In a vacuum feedthrough, four alumina insulators carry wires through a 304 steel floor. We need the part that joins one insulator to that floor, gas-tight, without the two materials cracking the joint.

Datum: the bottom of a round seat in the floor, 6 mm across and 1 mm deep, with a 5.3 mm through hole on the same axis. The insulator's 4.8 mm shank passes through the hole. Its 5.6 mm head must rest with its underside 5.5 mm above the datum. The shank is metallised for 1.5 mm below the head. Above the floor, stay within 7 mm across.

All parts drop in from the head's side and are brazed together near 850 °C with silver-copper-palladium, gaps 0.12 mm a side at most. Steel grows 17 ppm/K, alumina 7.

Service: 1e-10 mbar to 55 bar on the head's side, air on the other; bakes at 450 °C. Quantity: 8,000 a year.

Cooling from 850 °C, steel shrinks about 0.04 mm more than alumina across 4.8 mm (10 ppm/K × 830 K). The part must take that up and still hold 55 bar.

I make it a thin Kovar sleeve, since Kovar's expansion is near alumina's. The 5.95 mm foot sits in the steel seat with 0.025 mm a side. The upper band, 1.5 mm long and 4.9 mm in bore, leaves 0.05 mm round the metallised shank. Its end, 5.5 mm up, carries the head.

Between the joints, 3 mm stays unbrazed. With a 0.325 mm wall, bending dies out in about 2.5·√(2.81 × 0.325) = 2.4 mm, so little of the steel's pull reaches the ceramic. The lower bore is 5.3 mm, continuing the floor's hole and standing 0.25 mm clear of the shank. A short taper joins it to the band. Pressure outside gives 5.5 × 2.975/0.325 = 50 MPa of hoop compression.

It is turned from annealed bar in one set-up and brazed bare, since the filler's palladium helps it wet Kovar and steel without plating.

The model, in OpenSCAD:

```openscad
// Seal sleeve. Its foot follows the steel and its band the ceramic; the thin wall between them takes up the difference.

$fn = 96;

pass_d = 5.3;
sleeve_d = 5.95;  // the bore of its foot continues the floor's hole
sleeve_l = 5.5;
band_bore = 4.9;  // brazed to the ceramic here; from the seat to the band the sleeve flexes
band_l = 1.5;
taper_l = 0.5;

foot = pass_d / 2;
band = band_bore / 2;
wall = (sleeve_d - pass_d) / 2;
bore = [
    [foot, 0],
    [foot, sleeve_l - band_l - taper_l],
    [band, sleeve_l - band_l],
    [band, sleeve_l]
];

module sleeve() {
    rotate_extrude()
        polygon(concat(
            [for (p = bore) p + [wall, 0]],
            [for (i = [len(bore) - 1 : -1 : 0]) bore[i]]
        ));
}

sleeve();
```
